Design the folding blade for a drone's rotors that turn anticlockwise seen from above; each rotor has two, and 900 are needed a year. The blade swings on a 4 mm upright pivot 22 mm from the rotor's axis, between two 13 mm washers whose faces leave 4.3 mm for it, and the hub's middle block begins 8.5 mm inboard of the pivot. Together two blades must lift 20 N at about 3,800 rpm and 38 N at 5,200 rpm, outdoors, and neighbouring rotor axes are 500 mm apart.

At 900 a year a twisted, tapering shape pays for a mould, and glass-filled nylon gives stiffness at low weight with every blade alike.

The root is a flat eye 4.3 mm thick and 16 mm wide, with a 4.2 mm hole. Its 8 mm radius clears the hub's block by 0.5 mm, so the blade can swing; it folds until its neck meets the block.

The tip lies 210 mm from the pivot, 232 mm from the axis, which leaves 36 mm between neighbouring rotors. The air meets the outer blade faster and flatter, so the pitch falls from 20.5° near the root to 9.5° near the tip. Seen from above, the blade is widest, 41.5 mm, at 54 mm from the pivot and narrows to about 16 mm where the tip begins to turn up. Thickness falls from 4.3 mm to 1.5 mm near the tip, with edges of 0.8 mm over most of the length. The last 11 mm turn up by 5 mm into a small winglet.

The model, in CadQuery:

```python
"""CCW blade."""

import math
import cadquery as cq

PROP_R, BLADE_PIVOT = 232, 22
ROOT_W, ROOT_T, ROOT_L, ROOT_EYE = 16, 4.3, 11, 4.2
BLADE_ROWS = [  # from the pivot; leading and trailing edge; pitch angle; thickness; thickness at the edges; rise
    (ROOT_L, ROOT_W / 2, -ROOT_W / 2, 0, ROOT_T, ROOT_T, 0),
    (17, 8.4, -8.6, 6, 4.2, 3.2, 0),
    (24, 10, -12.5, 14, 4.1, 1.8, 0),
    (32, 13, -20.5, 19, 3.8, 1.0, 0),
    (41, 15, -25.5, 20.5, 3.6, 0.8, 0),
    (54, 15.5, -26, 20, 3.4, 0.8, 0),
    (75, 15.4, -24.6, 18, 3.1, 0.8, 0),
    (105, 14.3, -21.7, 15, 2.7, 0.8, 0),
    (140, 12.3, -18.4, 12.5, 2.3, 0.8, 0),
    (170, 9.8, -14.8, 11, 1.9, 0.8, 0),
    (189, 7.6, -12, 10, 1.6, 0.8, 0),
    (199, 6, -10.4, 9.5, 1.5, 0.8, 0),
    (204, 4.6, -9.6, 8.5, 1.5, 0.9, 0.5),
    (207, 2.4, -9.4, 6, 1.7, 1.1, 1.7),
    (209, -0.8, -9.7, 3, 2, 1.4, 3.5),
    (PROP_R - BLADE_PIVOT, -3.5, -10, 0, 2.2, 1.6, 5),
]
BLADE_CAMBER = 0.055  # camber and pitch are set for the thrust
CHORD_STEPS = (0, 0.04, 0.12, 0.3, 0.5, 0.75, 1)


def blade_line(row, side):
    """Points from leading to trailing edge on the upper face (side 1), the mean line (0) or the lower face (-1)."""
    x, lead, trail, pitch, thick, edge, rise = row
    camber = BLADE_CAMBER * (lead - trail) * (1 - edge / thick)
    points = []
    for s in CHORD_STEPS:
        y, fullness = lead + (trail - lead) * s, 2.6 * math.sqrt(s) * (1 - s)
        points.append(cq.Vector(x, y, rise + y * math.tan(math.radians(pitch)) + 4 * camber * s * (1 - s) + side * (edge + (thick - edge) * fullness) / 2))
    return points


def blade_curve(points):
    return cq.Edge.makeSpline(points, parameters=[math.sqrt(s) * 0.5 + s * 0.5 for s in CHORD_STEPS])


def blade_section(row):
    upper, lower = blade_line(row, 1), blade_line(row, -1)
    return cq.Wire.assembleEdges([
        blade_curve(upper),
        cq.Edge.makeLine(upper[-1], lower[-1]),
        blade_curve(lower),
        cq.Edge.makeLine(lower[0], upper[0]),
    ])


sections = [blade_section(row) for row in BLADE_ROWS]
root = (
    cq.Workplane("XY")
    .circle(ROOT_EYE / 2)
    .moveTo(0, -ROOT_W / 2)
    .lineTo(ROOT_L, -ROOT_W / 2)
    .lineTo(ROOT_L, ROOT_W / 2)
    .lineTo(0, ROOT_W / 2)
    .threePointArc((-ROOT_W / 2, 0), (0, -ROOT_W / 2))
    .close()
    .extrude(ROOT_T / 2, both=True)
)
blade = cq.Workplane(obj=cq.Solid.makeLoft(sections)).union(root)

result = blade
```
